Hidden in a door's 54 mm bore, this part joins the outside handle to the inside rose and carries the latch linkage.

In mm: spindle axis, y up, z out from the door's outside face.
- Handle plate: three 8 mm bosses ending at z 2.8, tapped M4, at (0, 31) and (±20, -27). It can pull outward with 500 N.
- Two M4 screws from indoors at (0, ±21.5), tips at z -15 to -19.
- Latch, its case and its swinging finger behind z -13.8, within y ±14.
- Lift plate 26 wide, z -6 to -4, y -16 to 12.5, with a tongue 10 wide in its middle down to y -18; slides up 7.6.
- Follower: 12 mm journal pointing indoors; body z -10.9 to -6.2, sweeping radius 10.6.
- Pivot pin 4 x 16, across at y -18, z 9: keep it in the plate's open cradles.
- Upright spring, 5 mm thick, at z 15.5, y -36 to -20.5: keep it from falling doorwards.

150,000 a year.

So many seats in one part call for a zinc die-casting. The body is a cup, 53 mm across at its mouth, with 2 mm walls. Its floor lies from z -13 to -11, clear of the latch case, and has a 12.25 mm bearing for the follower.

Three ears lie on the door. Recesses 2 mm deep take the plate's bosses, and countersunk screws enter from the door side, so nothing stands proud there.

The indoor screws enter two 8 mm posts that reach back to z -26. With the tips at z -19 they still have 7 mm of thread. The posts stand partly under the cup's side wall, so their 250 N each does not hang on the thin floor alone.

Inside, ledges at z -6.1 and rails 0.3 mm off each side guide the lift plate. Stepped keepers stand 0.05 mm under the pivot pin and about 0.4 mm beyond its ends. One more rib ends 0.5 mm under the spring. All of them rise from the cup along z, with 1° of draft. The spring's rib is centred at y -25.4, so that it stands wholly on the cup's rim. Set 0.2 mm further in, it would overhang the cup's cavity by 0.13 mm, an undercut that would catch on the die's core.

The model, in FreeCAD:

```python
"""Handle chassis."""

from math import atan2, degrees, hypot, radians, tan

import FreeCAD as App
import Part
from FreeCAD import Vector

WALL = 2
DRAFT = 1
ROUND = 0.5
PIVOT = (-18, 9)
PIVOT_PIN = (4, 16)
THUMB_SPRING_Z = 15.5
CHASSIS_SCREWS, CHASSIS_TOP, CHASSIS_FLOOR, CHASSIS_D, EAR = [(0, 31), (-20, -27), (20, -27)], 4.8, -11, 53, (16, 16)
EAR_SEAT = 2.8
FLAT_HEAD = 9
ROSE_SCREWS, CHASSIS_POST_Z = [(0, 21.5), (0, -21.5)], -26
LIFT = (26, 28.5)
LIFT_Z = -6
LIFT_T = 2
FOLLOWER_D = 12
CENTRE = [(0, 0)]


def rod(d, z0, z1, points=CENTRE):
    return Part.makeCompound([Part.makeCylinder(d / 2, z1 - z0, Vector(x, y, z0)) for x, y in points])


def boss(d, root, end, points=CENTRE, draft=DRAFT):
    """A boss or cored hole, d across at its end and wider toward its root."""
    high = abs(end - root)
    return Part.makeCompound([
        Part.makeCone(
            d / 2 + high * tan(radians(draft)), d / 2, high, Vector(x, y, root), Vector(0, 0, end - root)
        )
        for x, y in points
    ])


def rect(w, h, z, r=ROUND):
    x, y = w / 2 - r, h / 2 - r
    arcs = [
        Part.makeCircle(r, Vector(cx, cy, z), Vector(0, 0, 1), start, start + 90)
        for cx, cy, start in [(x, y, 0), (-x, y, 90), (-x, -y, 180), (x, -y, 270)]
    ]
    edges = []
    for i, arc in enumerate(arcs):
        edges += [Part.makeLine(arcs[i - 1].Vertexes[-1].Point, arc.Vertexes[0].Point), arc]
    return Part.Wire(edges)


def rib(w, h, x, y, root, end, draft=DRAFT, r=ROUND, angle=0):
    """A drafted rib or pocket, w x h at its root."""
    less = 2 * abs(end - root) * tan(radians(draft))
    solid = Part.makeLoft([rect(w, h, root, r), rect(w - less, h - less, end, r)], True, True)
    solid.translate(Vector(x, y, 0))
    solid.rotate(Vector(0, 0, 0), Vector(0, 0, 1), angle)
    return solid


back, (pivot_y, pivot_z) = CHASSIS_FLOOR - WALL, PIVOT

p = boss(CHASSIS_D - 0.6, CHASSIS_TOP, back)
for x, y in CHASSIS_SCREWS:  # the ears lie on the door and take the pull of the rose screws
    p = p.fuse(rib(*EAR, hypot(x, y) - 2, 0, CHASSIS_TOP, 0, r=5, angle=degrees(atan2(y, x))))
p = p.cut(boss(CHASSIS_D - 0.6 - 2 * WALL, CHASSIS_TOP, CHASSIS_FLOOR))

for k in (-1, 1):  # ledges and rails for the lift plate, keepers for the pivot pin
    p = (
        p.fuse(rib(3.6, 26, k * (LIFT[0] / 2 + 0.2), -1, CHASSIS_FLOOR, LIFT_Z - 0.1))
        .fuse(rib(2.2, 25, k * (LIFT[0] / 2 + 1.3), -1, CHASSIS_FLOOR, LIFT_Z + LIFT_T + 0.5))
        .fuse(rib(5, 3.4, k * (PIVOT_PIN[1] / 2 + 0.2), pivot_y - 0.3, CHASSIS_FLOOR, pivot_z - 2.05))
        .fuse(rib(2.4, 3.2, k * (PIVOT_PIN[1] / 2 + 1.3), pivot_y - 0.3, CHASSIS_FLOOR, pivot_z + 1))
    )

result = (
    p.fuse(rib(4, 1.7, 0, -CHASSIS_D / 2 + 1.1, CHASSIS_TOP, THUMB_SPRING_Z - 3))  # wholly on the rim, clear of the core
    .cut(rod(FOLLOWER_D + 0.25, back, CHASSIS_FLOOR))
    .cut(boss(8.3, CHASSIS_TOP, EAR_SEAT, CHASSIS_SCREWS))
    .cut(rod(4.4, 0, EAR_SEAT, CHASSIS_SCREWS))
    .cut(boss(4.4, 0, (FLAT_HEAD + 0.2 - 4.4) / 2, CHASSIS_SCREWS, draft=45))
    .fuse(boss(8, back, CHASSIS_POST_Z, ROSE_SCREWS))
    .cut(rod(4, CHASSIS_POST_Z, CHASSIS_FLOOR, ROSE_SCREWS))
    .removeSplitter()
)
Part.show(result)
```
